A vehicle's hood is 3 mm ABS, and people lean on its ends. Each end needs a beam underneath, so that the plastic doesn't have to carry them.

Datum: the supports' top faces, and mid-width. There are two supports, 177.5 mm either side of the middle, each with an M5 thread pointing up. At one end of the vehicle they are round posts of 16 mm; at the other, steel ears 22 mm wide and 5 mm thick. The same beam should fit both. The hood's flat underside is 1.5 mm above the datum, and its screws go through hood and beam into the supports. The supports belong to a welded frame and can be out by about 1 mm.

Design for 300 N at mid-span. Below the hood you have 400 mm of length, 36 mm of width and 25 mm of depth. Make 400 a year.

Only 1.5 mm fits between supports and hood, so the depth has to hang down beside the supports. That makes a channel, open below: 1.5 mm DC01 sheet, laser cut, bent twice and zinc plated. It is 30 mm wide and 18 mm high. Inside it is 27 mm wide, which takes both the 16 mm post and the 22 mm ear.

300 N in the middle of 355 mm gives 26.6 Nm. The section modulus at the flanges' lower edges is about 243 mm³, so the stress is 110 MPa, under the 140 MPa at which soft DC01 may yield, and the beam sags 0.4 mm. A flat strip of the same sheet would see over 2,000 MPa.

The beam is 380 mm long, 12.5 mm past each hole's centre. The holes are 7 mm for M5 screws, which gives 1 mm all round for the frame's errors.

The model, in build123d:

```python
"""Hood beam."""

import math
from build123d import *

def four(x, y):
    """The corners of a rectangle about the origin."""
    return [(x, y), (-x, y), (-x, -y), (x, -y)]


WIDTH, LENGTH, CORNER = 712, 904, 200  # the vehicle's covers at their foot: width, length and corner radius
COVER_HOLE = 7  # wide enough for the weldment's tolerance
BEAM_L, BEAM_W, BEAM_H = 380, 30, 18  # under each end of the hood
CORNER_X, CORNER_Y = WIDTH / 2 - CORNER, LENGTH / 2 - CORNER
CASTER_X = 220
CASTER_Y = 355
CASTER_H = 105
ARCH_T = 8
ARCH_POSTS = [(0, 50), (0, -50), (0, 0)]
THIN_T, THIN_R = 1.5, 1.5
PILLAR_Z = CASTER_H + ARCH_T
CASTER_XY = four(CASTER_X, CASTER_Y)  # two at the rear, then two at the front
ARCHES = [Pos(x, y, 0) * Rot(0, 0, math.degrees(math.atan2(y + CORNER_Y, x - math.copysign(CORNER_X, x)))) for x, y in CASTER_XY[2:]]
PILLARS = [arch * Pos(*at, PILLAR_Z) for arch, at in zip(ARCHES, ARCH_POSTS)]
PILLAR_X = PILLARS[1].position.X


def strip_sketch(plane, corners, thickness, radius):
    """The section of bent sheet, from the corners of its middle line."""
    with BuildSketch(plane) as sketch:
        with BuildLine():
            FilletPolyline(*corners, radius=radius + thickness / 2)
        trace(line_width=thickness)
    return sketch.sketch


def holes(points, diameter):
    """Through holes along z."""
    with Locations(*points):
        Hole(diameter / 2)


y, low = (BEAM_W - THIN_T) / 2, THIN_T / 2
with BuildPart() as beam:
    extrude(strip_sketch(Plane.YZ, [(-y, THIN_T - BEAM_H), (-y, low), (y, low), (y, THIN_T - BEAM_H)], THIN_T, THIN_R), BEAM_L / 2, both=True)
    holes([(PILLAR_X, 0), (-PILLAR_X, 0)], COVER_HOLE)

result = beam.part
```
